A patrol robot's camera head turns on two sealed ball bearings in one straight bore. Something has to keep their outer rings apart and pass the head's weight down.

Take the lower bearing's upper face as datum. The upper bearing's lower face is 30 above it. The aluminium housing's bore is 47, and both outer rings are 47 outside. Their flat faces reach in to 40 in diameter; inside that are the seals, which must not be touched. A shaft up to 30 in diameter turns in the middle; its shoulder on top of the upper inner ring and a circlip under the lower one hold the inner rings 30 apart too. The head weighs 2.7 kg, and someone may lean on it with 500 N. The space is dry. 100 a year.

The outer rings stand still, so a plain ring between them is enough. I turn it from 6061 bar, the housing's own alloy, so both grow alike with heat and the bearings keep their spacing.

It is 30 long. The outside is 46.8, which slides down the 47 bore without jamming and still centres itself. The bore is 41, just outside the seals, and clears the shaft by more than 5 all round. Edges have 0.5 chamfers, so the faces that bear run from 42 to 45.8 in diameter, about 260 mm². The head and a person leaning on it make some 530 N, or 2 MPa. What matters is that the two ends are parallel, because they set how squarely the bearings sit, so I face both to the same axis. The length matters as well: the shaft holds the inner rings 30 apart, so a longer spacer would force the outer rings apart and press the balls against their tracks. I turn it to 30, plus 0, minus 0.05; a little short only leaves a little play.

The part in FreeCAD (millimetres):

```python
"""Pan spacer."""

import FreeCAD as App
import Part
from FreeCAD import Vector

PAN_BEARING = (30, 47, 9)
PAN_SPACER = 30


def turned(*corners):
    """The body that an outline of (radius, z) sweeps about z."""
    points = [Vector(r, 0, z) for r, z in corners]
    outline = Part.Face(Part.makePolygon(points + points[:1]))
    return outline.revolve(Vector(0, 0, 0), Vector(0, 0, 1), 360)


outside = PAN_BEARING[1] - 0.2
bore = 41
length = PAN_SPACER
edge = 0.5

result = turned(
    (bore / 2 + edge, 0),
    (outside / 2 - edge, 0),
    (outside / 2, edge),
    (outside / 2, length - edge),
    (outside / 2 - edge, length),
    (bore / 2 + edge, length),
    (bore / 2, length - edge),
    (bore / 2, edge),
)
Part.show(result)
```
